The column turns on a robot's base and carries its shoulder. Heights run from the base's underside, x ahead and y left from the upright axis. The slewing reducer enters from below: face at 287 mm, 200 mm spigot, sixteen M10 on a 226 mm circle. A 164 mm gear turns above it, up to 341. Its motor stands 101 mm off the axis, with its face at 460. The shoulder axis is at x 160, height 520. Its reducer seats at y −64 on a 182 mm spigot, with sixteen M10 on a 202 mm circle, and its motor at y 28, 63 mm lower. Both motors have 95 mm spigots. Both gear pairs run in oil. Cables rise through a 68 mm tube to height 362 and leave rearwards. Two 30 mm stop pins stand 133 mm from the shoulder axis. A 20 mm pin at y −143 hangs from the column's underside down to 274 and works the slewing stop. The slewing motor's pinion runs in a 55 mm bearing, seated at 392. Peak torques are 2,450 N m upright and 3,000 N m at the shoulder. Quantity: 1,500 yearly.

Two reducers, two motors, two oil rooms and a cable passage in one body call for a cored casting. I choose ductile iron, sand cast. It is stiff and holds the M10 threads, and its weight sits near the turning axis, where it costs little acceleration.

The lower gear room has a radius of 96 mm, 14 mm clear of the gear, and its roof is faced at 352 mm. A seal seat there closes the oil room round the cable tube. Above it a 48 mm tunnel leads the cables to the rear.

At the reducer's seat the shoulder's head has a radius of about 115 mm, which leaves 9 mm of metal outside the M10 threads. The stop pins sit 34 mm deep in bosses of their own. The bores set the gear centres, so they are machined and not left as cast. Each oil room has tapped holes for filling and venting, and the shoulder's also for draining. Beside the motor, that drain would open 32 mm above the room's floor, and about 0.1 litre of oil would stay behind with its wear debris. So it is an M8 hole drilled level from a spot face at the front, at y 10 and height 440, into the bottom of the motor's 50 mm bore, the deepest part of the room. Its lower edge is about 2 mm above the room's floor, and less than 0.01 litre stays behind.

Each of the three M12 lifting holes starts from a machined flat 40 mm across, with the thread 22 mm deep from it. On the bare round crown, or on cast lug ends 19 and 24 mm wide, a hoist ring wouldn't seat fully. At the crown's top its hole would also lie only 18 mm from the boss for the zeroing gauge, which stands 18 mm above it. So the hole is at x 200, on a cast pad faced at height 645, and 58 mm from the boss the hoist ring has room to turn. The two lugs are round, 48 and 50 mm across at the root, so that their ends carry the flats after draft. Both holes are at height 316, which keeps the lugs above the column's underside. The left lug reaches out to y 165, because at 150 the column's round rim would stand 5 mm proud at the edge of its flat. A column without these flats must not be lifted by the holes.

CAD program (CadQuery, mm):

```python
"""Column."""

import math
import cadquery as cq

A2_OUT, A2_UP = 160, 520
A2_RANGE = (-95, 155)
PRESS = 0.02
LEAD_IN = 0.5
BEARING_PRESS = 0.012
PITCH = {3: 0.5, 4: 0.7, 5: 0.8, 6: 1, 8: 1.25, 10: 1.5, 12: 1.75, 16: 2, 20: 2.5}
GAUGE_SEAT = 8
OVERRUN = 2  # degrees from the end of a range to its stop
LIFTING_THREAD = (12, 22)  # for three swivel hoist rings


def up(z, x=0, y=0):
    return cq.Plane((x, y, z), (1, 0, 0), (0, 0, 1))


def down(z, x=0, y=0):
    return cq.Plane((x, y, z), (1, 0, 0), (0, 0, -1))


def left(y, x=0, z=0):
    return cq.Plane((x, y, z), (1, 0, 0), (0, 1, 0))


def right(y, x=0, z=0):
    return cq.Plane((x, y, z), (1, 0, 0), (0, -1, 0))


def ahead(x, y=0, z=0):
    return cq.Plane((x, y, z), (0, 1, 0), (1, 0, 0))


def behind(x, y=0, z=0):
    return cq.Plane((x, y, z), (0, 1, 0), (-1, 0, 0))


def shifted(plane, x=0, y=0, z=0):
    """The plane with its origin moved in its own coordinates."""
    return cq.Plane(plane.toWorldCoords((x, y, z)), plane.xDir, plane.zDir)


def polar(r, angle):
    return r * math.cos(math.radians(angle)), r * math.sin(math.radians(angle))


def subtends(length, r):
    return math.degrees(math.asin(length / r))


def ring(r, count, start=None):
    """Spots on a circle; they straddle the x axis unless the first angle is given."""
    return [polar(r, (180 / count if start is None else start) + k * 360 / count) for k in range(count)]


def seat(bearing):
    """The N7 bore for a bearing of (inside, outside, width)."""
    return bearing[1] - BEARING_PRESS


def corners(x, y):
    return [(x, y), (-x, y), (-x, -y), (x, -y)]


MOTOR_SPIGOT, MOTOR_SCREWS = 95, ring(115 / 2, 4)
A1_REDUCER_BODY, A1_REDUCER_FLANGE = 100, 52  # radius, and height above the output face
A2_REDUCER_BODY = 91
A1_CASE_BOLTS = ring(113, 16)
A2_CASE_BOLTS = ring(101, 16)
DECK_SEAT = 235
TUBE_D = 68
COLUMN_FACE, COLUMN_FACED = DECK_SEAT + A1_REDUCER_FLANGE, 162
DRAG_ANGLE = 90
DRAG_RADIUS = 143
DOG = (20, 45)
DOG_TIP = 274
A1_GAUGE = polar(166, 60)
RING_RADIUS, RING_TOP = 183, 320
SKIRT = [(314, -158, 170, -156, 156, 2), (334, -139, 164, -124, 124, 2.1), (358, -133, 160, -108, 106, 2.3), (380, -131, 156, -78, 66, 2.6), (404, -131, 150, -56, 24, 3), (430, -131, 150, -47, 20, 3.5), (456, -130, 150, -43, 18, 4)]  # z, x from and to, y from and to, fullness
GEAR_MODULE = 2
A1_TEETH, A2_TEETH, PINION_TEETH = 80, 42, 21
A1_CENTRES, A2_CENTRES = GEAR_MODULE * (A1_TEETH + PINION_TEETH) / 2, GEAR_MODULE * (A2_TEETH + PINION_TEETH) / 2
A1_MOTOR_ANGLE, A1_MOTOR_FACE = 142, 460
A1_MOTOR_X, A1_MOTOR_Y = polar(A1_CENTRES, A1_MOTOR_ANGLE)
UPRIGHT_RADIUS, UPRIGHT_NEAR, UPRIGHT_FAR = 125, -40, 25
A2_FACE, A2_MOTOR_FACE, A2_FLOOR, A2_MOTOR_EDGES = -64, 28, -2, (104, 400)  # the last: x and z at which the motor's face begins
GEAR_ROOM, GEAR_ROOF, TUNNEL_Z, TUNNEL_D = 96, 352, 386, 48
PINION_BEARING, PINION_BEARING_Z = (30, 55, 13), 392  # 6006-2RS
A1_BEARING_AT = A1_MOTOR_FACE - PINION_BEARING_Z
TUBE_SEAL = (TUBE_D, 80, 8)
BUFFER_D, STOP_PIN, STOP_PIN_SEAT = 42, (30, 80), 34  # a polyurethane tube on a hardened pull dowel
A2_STOP_RADIUS, A2_LUG_ARC, STOP_LUG_WIDTH = 133, 28, 34
STOP_MARGIN = 2 * subtends((BUFFER_D + STOP_LUG_WIDTH) / 4, A2_STOP_RADIUS) + OVERRUN
A2_BUFFERS = [polar(A2_STOP_RADIUS, 90 - angle) for angle in (A2_RANGE[0] - A2_LUG_ARC - STOP_MARGIN, A2_RANGE[1] + STOP_MARGIN)]
A2_GAUGE, A2_GAUGE_FACE = polar(A2_STOP_RADIUS, 90 + A2_LUG_ARC / 2), -60  # with the link arm upright
LIFTING_FACES = [right(-158, 128, 316), left(165, -117, 316), up(A2_UP + UPRIGHT_RADIUS, 200, -10)]  # flats for the hoist rings: on the ring's two lugs and on the crown's pad
BOX_ANGLE = 15
BOX_FLAT = 179
BOX_SCREW_Y, RIM_SCREW_Z = 22, 305
RIM_PAD, RIM_PAD_X = -184, -30
RING_PAD = (-12, -146, 333)
RING_PAD_SCREWS = [(-27, 0), (27, 0)]
RING_PAD_CLEARED, OIL_PAD = 14, (20, 118, 346)  # the faced top of the oil plug's block: its middle, where it begins, its height
A1_OIL, A1_VENT, A2_OIL, A2_DRAIN = left(136, 20, 335), left(116, -68, 374), [(0, -68), (54, -44)], ahead(248, 10, 440)  # each room has a filler and a vent, and the A2 room a drain; the A1 room drains through the base
BOX_FACE = cq.Plane((*polar(-BOX_FLAT, BOX_ANGLE), 0), (*polar(1, BOX_ANGLE - 90), 0), (*polar(-1, BOX_ANGLE), 0))
RIM_FACE = right(RIM_PAD, RIM_PAD_X, RIM_SCREW_Z)
BRACKET_FACE = up(RING_PAD[2], *RING_PAD[:2])
A1_MOTOR_SEAT = up(A1_MOTOR_FACE, A1_MOTOR_X, A1_MOTOR_Y)
A2_REDUCER_SEAT = right(A2_FACE, A2_OUT, A2_UP)
A2_MOTOR_SEAT = left(A2_MOTOR_FACE, A2_OUT, A2_UP - A2_CENTRES)

# face, steps
COLUMN_BORES = {
    "A1 reducer": (down(COLUMN_FACE), [(2 * A1_REDUCER_BODY, 23)]),
    "tube seal": (down(GEAR_ROOF), [(TUBE_SEAL[1], TUBE_SEAL[2]), (TUBE_D + 3, 13)]),
    "A1 motor": (A1_MOTOR_SEAT, [(MOTOR_SPIGOT, 4), (PINION_BEARING[1] + 1, A1_BEARING_AT - PINION_BEARING[2] - 1), (seat(PINION_BEARING), A1_BEARING_AT), (50, 80)]),
    "A2 reducer": (A2_REDUCER_SEAT, [(2 * A2_REDUCER_BODY, 24)]),
    "A2 motor": (A2_MOTOR_SEAT, [(MOTOR_SPIGOT, 4), (50, 70)]),
}
# face, spots, diameter, depth, kind, through
COLUMN_HOLES = {
    "A1 case": (down(COLUMN_FACE), A1_CASE_BOLTS, 10, 18, "tap"),
    "A1 motor": (A1_MOTOR_SEAT, MOTOR_SCREWS, 8, 16, "tap"),
    "A2 case": (A2_REDUCER_SEAT, A2_CASE_BOLTS, 10, 18, "tap"),
    "A2 buffers": (A2_REDUCER_SEAT, A2_BUFFERS, STOP_PIN[0] - PRESS, STOP_PIN_SEAT),
    "dog": (down(COLUMN_FACE), [polar(DRAG_RADIUS, 180 - DRAG_ANGLE)], DOG[0] - PRESS, DOG_TIP + DOG[1] - COLUMN_FACE, "ream"),
    "A1 gauge": (up(RING_TOP + 6), [A1_GAUGE], GAUGE_SEAT, 40, "ream", True),
    "A2 gauge": (right(A2_GAUGE_FACE, A2_OUT, A2_UP), [A2_GAUGE], GAUGE_SEAT, -A2_GAUGE_FACE, "ream", True),
    **{f"lifting {k}": (face, [(0, 0)], *LIFTING_THREAD, "tap") for k, face in enumerate(LIFTING_FACES)},
    "A1 vent": (A1_VENT, [(0, 0)], 8, 10, "tap"),
    "A1 vent way": (A1_VENT, [(0, 0)], 6.8, 26, "drill", True),
    "A2 motor": (A2_MOTOR_SEAT, MOTOR_SCREWS, 8, 16, "tap"),
    "A1 oil": (A1_OIL, [(0, 0)], 8, 10, "tap"),
    "A1 oil way": (A1_OIL, [(0, 0)], 6.8, 48, "drill", True),
    "A2 oil": (left(UPRIGHT_FAR, A2_OUT, A2_UP), A2_OIL, 8, 10, "tap"),
    "A2 oil ways": (left(UPRIGHT_FAR, A2_OUT, A2_UP), A2_OIL, 6.8, UPRIGHT_FAR - A2_FLOOR, "drill", True),
    "A2 drain seat": (shifted(A2_DRAIN, z=20), [(0, 0)], 16, 20),
    "A2 drain": (A2_DRAIN, [(0, 0)], 8, 10, "tap"),
    "A2 drain way": (A2_DRAIN, [(0, 0)], 6.8, 74, "drill", True),  # into the bottom of the A2 motor's bore
    "box": (BOX_FACE, [(side * BOX_SCREW_Y, RIM_SCREW_Z) for side in (-1, 1)], 6, 12, "tap"),
    "rim": (RIM_FACE, [(-14, 0), (14, 0)], 6, 12, "tap"),
    "bracket": (BRACKET_FACE, RING_PAD_SCREWS, 6, 12, "tap"),
    "extra load": (up(RING_TOP + 12), [polar(165, angle) for angle in (-55, 75, 110, -125)], 6.6, 48, "drill", True),
}


def polygon(points, plane, rounds=()):
    """A face through the points; rounds gives a radius for each corner."""
    face = cq.Face.makeFromWires(cq.Wire.makePolygon([cq.Vector(*point) for point in points], close=True))
    for point, radius in zip(points, rounds):
        if radius:
            corner = min(face.Vertices(), key=lambda v: math.dist(v.toTuple(), (*point, 0)))
            face = face.fillet2D(radius, [corner])
    return face.moved(cq.Location(plane))


def prism(points, plane, height, rounds=()):
    """A polygon drawn out along the plane's normal."""
    return cq.Solid.extrudeLinear(polygon(points, plane, rounds), plane.zDir * height)


def turn(outline, plane=up(0), rounds=()):
    """Revolves an outline of (radius, height) about the plane's normal."""
    profile = polygon(outline, right(0), rounds)
    return cq.Solid.revolve(profile, 360, cq.Vector(0, 0, 0), cq.Vector(0, 0, 1)).moved(cq.Location(plane))


def peg(plane, radius, height, taper=0, edge=0):
    """A round boss or pocket on the plane."""
    return turn([(0, 0), (radius, 0), (radius - height * math.tan(math.radians(taper)), height), (0, height)], plane, (0, 0, edge, 0))


def face_off(plane, width, height):
    """The stock that stands beyond a machined face."""
    return cq.Workplane(plane).box(width, height, 20, centered=(True, True, False))


def bore(face, steps):
    """A stepped bore, each step (across, deep), with a lead-in at its mouth."""
    mouth = steps[0][0] / 2
    outline = [(0, 0), (mouth + LEAD_IN, 0), (mouth, -LEAD_IN)]
    for (d, depth), (next_d, _) in zip(steps, [*steps[1:], (0, 0)]):
        outline += [(d / 2, -depth), (next_d / 2, -depth)]
    return turn(outline, face)


def drilled_depth(d, depth, kind, through):
    """A blind tapped or reamed hole is drilled deeper than it is finished."""
    return depth + (0 if through else {"drill": 0, "ream": 1, "tap": 2 * PITCH.get(d, 1)}[kind])


def core_size(d, kind):
    return round({"drill": d, "ream": d - (0.2 if d < 13 else 0.5), "tap": d - PITCH.get(d, 1)}[kind] + 0.001, 1)


def drill(face, spots, d, depth, kind="drill", through=False):
    """Like holes in a face whose normal points out of the metal."""
    steps = [(d, depth + (1 if through else 0))]
    if drilled_depth(d, depth, kind, through) > depth:
        steps.append((core_size(d, kind), drilled_depth(d, depth, kind, through)))
    outline = [(0, 0), (d / 2, 0)]
    for (across, deep), (next_across, _) in zip(steps, [*steps[1:], (0, 0)]):
        outline += [(across / 2, -deep), (next_across / 2, -deep)]
    tool = turn(outline)
    return cq.Workplane(face).pushPoints(spots).eachpoint(lambda spot: tool.moved(spot), True)


def oval(z, low, high, near, far, fullness):
    """A section between an ellipse (2) and a rectangle: from low to high in x, from near to far in y. Both sides lean in from the parting."""
    edges, middle, rise = [], (low + high) / 2, (high - low) / 2
    for half in (far, near):
        points, out = [], math.copysign(1, half)
        for k in range(13):
            c, s = math.cos(k * math.pi / 12), abs(math.sin(k * math.pi / 12))
            reach = (abs(c) ** fullness + s ** fullness) ** (-1 / fullness)
            points.append(cq.Vector(middle + (rise - 0.03 * abs(half) * s * reach) * c * reach, half * s * reach, z))
        step = (points[1] - points[0]).Length
        tangents = [cq.Vector(-0.03, out, 0) * step, cq.Vector(-0.03, -out, 0) * step]
        edges.append(cq.Edge.makeSpline(points, tangents, parameters=list(range(13)), scale=False))
    return cq.Wire.assembleEdges(edges)


def slab(sketch, reach, taper, edge):
    """A sketch on the parting, drawn out to one side with draft and a rounded edge."""
    root = sketch.outerWire()
    tip = root.offset2D(-abs(reach) * math.tan(math.radians(taper)), "intersection")[0].translate(cq.Vector(0, reach, 0))
    body = cq.Workplane(obj=cq.Solid.makeLoft([root, tip]).clean())
    return body.faces(">Y" if reach > 0 else "<Y").edges().fillet(edge)


def halves(sketch, near, far, taper, edges):
    """The same sketch drawn out to both sides of the parting."""
    return slab(sketch, near, taper, edges[0]).union(slab(sketch, far, taper, edges[1]))


def column_skin():
    start, middle, end = [(A2_OUT + x, A2_UP + z) for x, z in (polar(UPRIGHT_RADIUS, angle) for angle in (-38, 64.5, 167))]
    crown = cq.Workplane("XZ").moveTo(*start).threePointArc(middle, end).lineTo(-2, 322).lineTo(165, 322).close()
    upright = cq.Face.makeFromWires(crown.val())

    skin = (
        cq.Workplane(obj=turn([(0, COLUMN_FACE - 6), (COLUMN_FACED - 6, COLUMN_FACE - 6), (COLUMN_FACED - 2, COLUMN_FACE + 3), (RING_RADIUS, COLUMN_FACE), (RING_RADIUS, RING_TOP - 1), (110, RING_TOP + 14), (0, RING_TOP + 14)], rounds=(0, 0, 3, 2, 5, 0, 0)))
        .union(cq.Solid.makeLoft([oval(*row) for row in SKIRT]))
        .cut(prism([(-60, 449), (0, 453), (60, 449), (60, 470), (-60, 470)], ahead(-200), 400))
        .union(halves(upright, UPRIGHT_NEAR, UPRIGHT_FAR, 4, (10, 10)))
        .union(peg(right(-20, A2_OUT, A2_UP), 118, -A2_FACE - 17, 4))
    )
    for x, z in A2_BUFFERS:
        skin = skin.union(peg(right(0, A2_OUT + x, A2_UP + z), 28, -A2_FACE + 3, 3))
    skin = (
        skin.union(peg(right(0, A2_OUT + A2_GAUGE[0], A2_UP + A2_GAUGE[1]), 14, -A2_GAUGE_FACE, 2, 2))
        .union(peg(left(10, A2_OUT, A2_UP - A2_CENTRES + 6), 77, A2_MOTOR_FACE - 7, 8))
        # the hood over the cable tunnel, the tower of the A1 motor, and the rib beside the A2 motor
        .union(slab(polygon([(-60, 316), (50, 316), (50, 426), (-60, 426)], right(0)), 44, 6, 10))
        .union(prism([(-124, -14), (-36, -14), (-22, 0), (-26, 116), (-131, 116), (-134, 0)], up(312), A1_MOTOR_FACE - 324, (10, 10, 0, 30, 52, 0)))
        .union(halves(polygon([(-139, A1_MOTOR_FACE - 24), (-19, A1_MOTOR_FACE - 24), (-19, A1_MOTOR_FACE + 5.5), (-139, A1_MOTOR_FACE + 5.5)], right(0), (5, 5, 2, 2)), -16, 119, 1.5, (1.5, 1.5)))
        .union(slab(polygon([(66, 314), (102, 314), (102, 508), (74, 508)], right(12), (0, 0, 12, 12)), 104, 3, 5))
        # the pads and the two lugs on the ring
        .union(slab(polygon([(RIM_PAD_X - 38, 293), (RIM_PAD_X + 38, 293), (RIM_PAD_X + 38, 319), (RIM_PAD_X - 38, 319)], right(-150), (4,) * 4), RIM_PAD + 147, 2, 1))
    )
    for face, root, radius in zip(LIFTING_FACES, (138, 165), (24, 25)):  # cast 3 proud of their flats, as is the crown's pad
        skin = skin.union(peg(shifted(face, z=-root), radius, root + 3, 1.5, 2))
    return (
        skin.union(halves(polygon([(177, 616), (223, 616), (223, 648), (177, 648)], right(0)), -34, 14, 2, (2, 2)))
        .union(slab(polygon([(RING_PAD[0] + u, RING_PAD[2] - 9 + v) for u, v in corners(42, 13)], right(-100), (5,) * 4), -60, 2, 3))
        .union(slab(polygon(corners(21, 15), shifted(A1_OIL, z=-40), (4,) * 4), 40, 2, 2))
        .cut(peg(right(A2_FLOOR, A2_OUT, A2_UP), 85, 70, -2))
    )


def column_room():
    """The A1 gear room, the cable tunnel, and the hollows in the tower and in the upright's foot"""
    return (
        cq.Workplane(obj=turn([(0, COLUMN_FACE - 30), (GEAR_ROOM, COLUMN_FACE - 30), (GEAR_ROOM, GEAR_ROOF - 3), (31, GEAR_ROOF - 3), (31, TUNNEL_Z + 27), (0, TUNNEL_Z + 27)], rounds=(0, 0, 8, 0, 26, 0)))
        .union(peg(behind(-5, 0, TUNNEL_Z), TUNNEL_D / 2, 160))
        .union(turn([(0, 315), (33, 315), (33, 378), (21.5, 386), (21.5, A1_MOTOR_FACE - 14), (0, A1_MOTOR_FACE - 14)], up(0, A1_MOTOR_X, A1_MOTOR_Y), (0, 8, 6, 0, 6, 0)))
        .union(prism([(54, 326), (150, 326), (200, 392), (186, 414), (112, 424), (54, 452)], right(4), 28, (6, 12, 12, 12, 20, 10)))
    )


def make_column():
    column = (
        column_skin()
        .cut(column_room())
        .cut(peg(down(COLUMN_FACE), COLUMN_FACED, 10))
        .cut(peg(down(GEAR_ROOF), 46, 5))
        .cut(face_off(A1_MOTOR_SEAT, 130, 170))
    )
    for x, z, radius in ((0, 0, UPRIGHT_RADIUS), *((*spot, 25) for spot in A2_BUFFERS)):
        column = column.cut(peg(right(A2_FACE, A2_OUT + x, A2_UP + z), radius, 5))
    column = (
        column.cut(prism([A2_MOTOR_EDGES, (250, A2_MOTOR_EDGES[1]), (250, 560), (A2_MOTOR_EDGES[0], 560)], right(A2_MOTOR_FACE), -10, (20, 0, 0, 0)))
        .cut(cq.Workplane(BRACKET_FACE).center(0, RING_PAD_CLEARED - 50).rect(120, 100).extrude(12).edges("|Z").fillet(25))
        .cut(cq.Workplane("XY", origin=(OIL_PAD[0] - 30, OIL_PAD[1], OIL_PAD[2])).box(60, RING_RADIUS - OIL_PAD[1], 8, centered=False))
        .cut(face_off(shifted(BOX_FACE, y=RIM_SCREW_Z), 100, 50))
        .cut(face_off(RIM_FACE, 100, 50))
    )
    for face in LIFTING_FACES:
        column = column.cut(face_off(face, 50, 50))
    for face, steps in COLUMN_BORES.values():
        column = column.cut(bore(face, steps))
    for holes in COLUMN_HOLES.values():
        column = column.cut(drill(*holes))
    return column


result = make_column()
```
